- Closes the back of an electrical cabinet in a welded frame; removed for service. 120 a year.
- Datum: frame centre (x) and floor (z), in mm; the panel lies on the frame's rear face.
- Opening: x = ±574, z = 145 to 540. The frame's outer sides are at x = ±614, its top at 600.
- The frame has tapped holes at x = ±147 and ±427: M6 at z = 135 and M4 at z = 570. They may be most of a millimetre out of place.
- Two M25 cable glands pass through, for mains and for a dust extractor, at x = −380 and −310, z = 200.
- The panel needs its own protective earth.
- Hands hold it by its edges.

A flat sheet is enough, because the frame supports it on all four sides. It is 2 mm DC01, 1,188 × 490 mm, laser cut. It laps the posts by 20 mm, and the rails by 45 mm below and 50 mm above. At about 9 kg one person can lift it off, once it is free of its cables. The mains cable comes in ahead of the machine's isolator, so it is first switched off and locked at its source. Then both glands are slackened and the screws taken out, and the panel slides back along the two cables until a hand reaches the earth wire on its inner face, which has slack to follow. With that wire off, the panel can stand behind the machine; to take it right away, each cable is disconnected at one end and drawn out of its gland.

The holes allow for the frame's scatter: 8 mm for M6 and 5.5 mm for M4, so a screw can sit 1 or 0.75 mm off centre. The gland holes are 25.5 mm. A 6 mm hole at x = 480, z = 280 takes a clinched earth stud, well away from the mains entry, and its seat is masked when the panel is coated.

The sheet is too large to tumble, so its edges are chamfered on both sides before powder coating. Its corners have an 8 mm radius.

The model, in FreeCAD:

```python
"""Rear panel."""

import FreeCAD as App
import Part
from FreeCAD import Vector

REAR = Vector(0, 1, 0)


def pm(half, middle=0):
    """The two places at half to each side of middle."""
    return middle - half, middle + half


THICK = 2
HALF = 614
DEPTH = 1190  # of the frame
FRAME_Z0, FRAME_Z1 = 85, 600
POST_W, TUBE = 40, 60
SILL = FRAME_Z0 + TUBE
RAIL_X = HALF - POST_W / 2
PANEL_HOLE = 5.5  # for M4, with room for the scatter of a welded frame
DOOR_X, DOOR_PIN_X = 287, 140
CROSS_HOLES_X = (*pm(DOOR_PIN_X, -DOOR_X), *pm(DOOR_PIN_X, DOOR_X))  # the frame's tapped holes
DOOR_SEAT_Y = 10
REAR_SCREWS_Z = (SILL - DOOR_SEAT_Y, FRAME_Z1 - TUBE / 2)  # M6 below, M4 above
PANEL_EARTH = (480, DEPTH, 280)
MAINS_AT, EXTRACTOR_AT = (-380, 200), (-310, 200)  # x, z in the rear panel


def rod(point, way, d, length):
    return Part.makeCylinder(d / 2, length, point, way)


def slab(w, h, r, t, at):
    """A rectangle with round corners, centred at x, z and t thick to the rear."""
    x, z = at
    box = Part.makeBox(w, t, h, Vector(x - w / 2, 0, z - h / 2))
    corners = [e for e in box.Edges if e.BoundBox.XLength < 0.01 and e.BoundBox.ZLength < 0.01]
    return box.makeFillet(r, corners)


def make_rear_panel():
    panel = slab(2 * RAIL_X, 490, 8, THICK, (0, 345))
    holes = [rod(Vector(x, 0, REAR_SCREWS_Z[0]), REAR, 8, THICK) for x in CROSS_HOLES_X]
    holes += [rod(Vector(x, 0, REAR_SCREWS_Z[1]), REAR, PANEL_HOLE, THICK) for x in CROSS_HOLES_X]
    for (x, z), d in ((MAINS_AT, 25.5), (EXTRACTOR_AT, 25.5), (PANEL_EARTH[::2], 6)):
        holes.append(rod(Vector(x, 0, z), REAR, d, THICK))
    return panel.cut(holes)


result = make_rear_panel()
Part.show(result)
```
